Close the back of a robot's elbow housing. The opening is a flat, machined face, about 235 mm long and 180 mm high, and the cover should carry on the housing's rounded outline from there.

Datum: a point in that face at the height of the forearm's axis; U runs along the face, V up. Twelve M5 threads, 9.5 mm deep, sit at (58, 66), (6, 66), (−48, 63), (−95, 40), (−104, 2), (−104, −38), (−96, −74), (−35, −96), (14, −96), (58, −91), (111, −45) and (110, 15).

A motor stands out of the opening. Its corner reaches 64 mm from the face at U −11, between V −60 and 20. Cables lie above it and need room too. The cover comes off for motor changes and must keep out dust and splashes, with sealant on the joint. It bears only knocks, and must match the painted housing. 2,000 a year.

The shape is a deep, rounded shell that follows a casting, and it carries no load. At 2,000 a year a mould pays, and PC-ABS gives a tough wall that takes paint.

The wall is about 3 mm. The shell reaches roughly 118 mm from the face, which clears the motor's corner at 64 mm and leaves space for the cables. The top falls 17° away from the joint, so that it draws off the mould; a level top would drag.

Each M5 screw sits in a well, 10 mm wide at its floor and opening by 0.6° a side. It bears on 4 mm of plastic. A 12 mm screw then has 8 mm in the metal, inside the 9.5 mm thread.

A cast outline and a moulded one never match exactly. The visible skin therefore stops 1.5 mm short of the face, and a lip set back about 1 mm makes the contact. The shadow line hides small steps. The gate is on the edge of the underside, out of sight.

The model, in build123d:

```python
"""Rear cover. Drawn on its seam. A lip, set back from the skin, leaves a shadow line there."""

import math
from bisect import bisect
from functools import cache
from itertools import accumulate
from types import SimpleNamespace as Sizes
from build123d import *

ELBOW_RISE = 20
CLEAR = {3: 3.4, 4: 4.5, 5: 5.5, 6: 6.6, 8: 9, 10: 11, 12: 13.5}  # ISO 273, medium
SINK_D = {3: 6, 4: 8, 5: 10, 6: 11, 8: 15, 10: 18, 12: 20}
DRAFT = 2
COVER = Sizes(wall=3, lean=25, edge=12)
ARM_ROWS = [(-172, 20, 158, -66, 38, 3.4, 70), (-166, -6, 176, -84, 62, 3.9, 50), (-148, -32, 186, -95, 73, 4.3, 36), (-90, -64, 182, -106, 73, 4.5, 32), (-10, -70, 172, -108, 73, 4.5, 32),
            (25, -71, 158, -100, 72, 4, 30), (68, -75, 123, -78, 71, 4, 22), (107, -77, 122, -72, 70, 4, 20)]
ARM = Sizes(wall=7, front=104, rim=14, drum_r=96, seam=123, seam_turn=40, grip=4, roof=73.5, roof_fall=17, lip=1.5, heart=(-82, 95, -17), reach=100)  # the rear cover stands about reach from its heart
REAR_SCREWS = [(-58, 66), (-6, 66), (48, 63), (95, 40), (104, 2), (104, -38), (96, -74), (35, -96), (-14, -96), (-58, -91), (-111, -45), (-110, 15)]  # along the seam, and up


def shifted(plane, u=0, v=0, w=0, turn=0):
    return Plane(plane.location * Pos(u, v, w) * Rot(0, 0, turn))


def polar(r, angle):
    return r * math.cos(math.radians(angle)), r * math.sin(math.radians(angle))


def oblong(w, h, r=0, u=0, v=0):
    return [(u + a * w / 2, v + b * h / 2, r) for a, b in ((-1, -1), (1, -1), (1, 1), (-1, 1))]


def corner_arcs(corners):
    """Each corner as (start, middle, end, centre); a sharp one has no centre."""
    arcs = []
    for before, here, after in zip(corners[-1:] + corners[:-1], corners, corners[1:] + corners[:1]):
        p, r = Vector(here[:2]), here[2] if len(here) > 2 else 0
        if not r:
            arcs.append((p, p, p, None))
            continue
        a, b = (Vector(before[:2]) - p).normalized(), (Vector(after[:2]) - p).normalized()
        half, inward = math.acos(a.dot(b)) / 2, (a + b).normalized()
        centre = p + inward * (r / math.sin(half))
        arcs.append((p + a * (r / math.tan(half)), centre - inward * r, p + b * (r / math.tan(half)), centre))
    return arcs


def sketch(plane, corners):
    arcs = corner_arcs(corners)
    with BuildSketch(plane) as drawn:
        with BuildLine():
            for (start, middle, end, centre), following in zip(arcs, arcs[1:] + arcs[:1]):
                if centre is not None:
                    ThreePointArc(start, middle, end)
                if (following[0] - end).length > 1e-6:
                    Line(end, following[0])
        make_face()
    return drawn.sketch


def prism(plane, corners, height, taper=0, mode=Mode.ADD):
    extrude(sketch(plane, corners), amount=height, dir=plane.z_dir, taper=taper, mode=mode)


def revolved(profile, plane=Plane.XY, arc=360, mode=Mode.ADD):
    revolve(sketch(Plane(plane.origin, x_dir=plane.x_dir, z_dir=-plane.y_dir), profile), Axis(plane.origin, plane.z_dir), arc, mode=mode)


def section(x, y0, y1, z0, z1, above, below, crown, mid, slope):
    """The outline across X: widest at height mid, highest at crown; both halves lean in from mid by the draft."""
    edges = []
    for high, power in ((z1 - mid, above), (z0 - mid, below)):
        lean, fine = slope * abs(high), []
        for k in range(401):
            c, rise = math.cos(k * math.pi / 400), abs(math.sin(k * math.pi / 400)) ** (2 / power) if 0 < k < 400 else 0
            half = y1 - crown if c > 0 else crown - y0
            fine.append((crown + (half - lean * rise) * math.copysign(abs(c) ** (2 / power), c), mid + high * rise))
        run = [0, *accumulate(math.dist(a, b) for a, b in zip(fine, fine[1:]))]
        spots = [(bisect(run, s := run[-1] * k / 12) - 1, s) for k in range(1, 12)]
        between = [[a + (b - a) * (s - run[i]) / (run[i + 1] - run[i]) for a, b in zip(fine[i], fine[i + 1])] for i, s in spots]
        ways = [Vector(0, -lean, way * high).normalized() * (run[-1] / 12) for way in (1, -1)]
        edges.append(Edge.make_spline([Vector(x, *p) for p in (fine[0], *between, fine[-1])], ways, parameters=list(range(13)), scale=False))
    return Wire(edges)


def even(rows):
    """Rows at even steps, on curves that pass through the given ones and never overshoot them."""
    steps = [math.hypot(b[0] - a[0], max(abs(v - u) for u, v in zip(a[1:5], b[1:5]))) for a, b in zip(rows, rows[1:])]
    rates = [[(v - u) / h for u, v in zip(a, b)] for a, b, h in zip(rows, rows[1:], steps)]
    slopes = [rates[0], *([2 * p * q / (p + q) if p * q > 0 else 0 for p, q in zip(a, b)] for a, b in zip(rates, rates[1:])), rates[-1]]
    out, count = [], min(max(round(sum(steps) / 18), 9), 36)
    for i in range(count):
        s, k = i * sum(steps) / (count - 1), 0
        while k < len(steps) - 1 and s > steps[k]:
            s, k = s - steps[k], k + 1
        t, h = s / steps[k], steps[k]
        out.append([(1 + 2 * t) * (1 - t) ** 2 * a + t * (1 - t) ** 2 * h * p + t * t * (3 - 2 * t) * b + t * t * (t - 1) * h * q for a, b, p, q in zip(rows[k], rows[k + 1], slopes[k], slopes[k + 1])])
    return out


def sculpted(rows, wall=0, mid=0, draft=DRAFT, at=Plane.XY):
    """A smooth solid lofted along X through the rows; with a wall, the room inside it."""
    rows = [(*r[:5], *(r[5] if isinstance(r[5], tuple) else (r[5], r[5])), r[6]) for r in rows]
    near = [(rows[max(k - 1, 0)], rows[min(k + 1, len(rows) - 1)]) for k in range(len(rows))]
    rows = [(r[0], *(r[i] + wall * math.hypot(1, (b[i] - a[i]) / (b[0] - a[0])) * (1 if i % 2 else -1) for i in range(1, 5)), *r[5:]) for r, (a, b) in zip(rows, near)]
    return Solid.make_loft([at * section(*r, mid, math.tan(math.radians(draft))) for r in even(rows)])


def sunk(plane, at, profile):
    with BuildPart() as hole:
        revolved(profile)
    with Locations(*[shifted(plane, u, v) for u, v in at]):
        add(hole.part, mode=Mode.SUBTRACT)


SEAM = Plane((*polar(ARM.seam, 90 + ARM.seam_turn), 0), x_dir=(*polar(-1, ARM.seam_turn), 0), z_dir=(*polar(1, 90 + ARM.seam_turn), 0))
SEAM_SCREWS = [(-u, v) for u, v in REAR_SCREWS]


def beyond(plane, w=0, size=600, mode=Mode.SUBTRACT):
    prism(plane.offset(w), oblong(size, size), 300, mode=mode)


@cache
def arm_skin():
    return sculpted(ARM_ROWS, mid=-ELBOW_RISE)


shoulder, heart, flare = Plane.XY.offset(ARM.lip), SEAM.to_local_coords(Vector(ARM.heart)), 100 * math.tan(math.radians(0.6))
roof = Plane(Pos(0, ARM.roof) * Rot(ARM.roof_fall - 90, 0, 0))
well = lambda r, floor, corner: [(0, floor), (r, floor, corner), (r + flare, floor + 100), (0, floor + 100)]
with BuildPart() as skin:
    add(SEAM.location.inverse() * arm_skin())
    beyond(roof)
    fillet(skin.faces().filter_by(roof).edges(), 5)
under = lambda depth: scale(skin.part, 1 - depth / ARM.reach, about=heart, mode=Mode.PRIVATE)
with BuildPart() as hollow:
    add(under(COVER.wall))
    sunk(Plane.XY, SEAM_SCREWS, well(SINK_D[5] / 2 + 2, -1, 0))
with BuildPart() as inner:
    add(under(1))
    add(hollow.part, mode=Mode.SUBTRACT)
    beyond(shoulder, mode=Mode.INTERSECT)
with BuildPart() as cover:
    add(skin.part)
    add(hollow.part, mode=Mode.SUBTRACT)
    beyond(shoulder, mode=Mode.INTERSECT)
    extrude(inner.faces().filter_by(Plane.XY), amount=ARM.lip, dir=(0, 0, -1))
    sunk(Plane.XY, SEAM_SCREWS, well(SINK_D[5] / 2, ARM.grip, 0.5))
    sunk(Plane.XY, SEAM_SCREWS, [(0, 0), (CLEAR[5] / 2 + 0.05, 0), (CLEAR[5] / 2, ARM.lip), (CLEAR[5] / 2 + 0.05, ARM.grip), (0, ARM.grip)])

result = cover.part
```
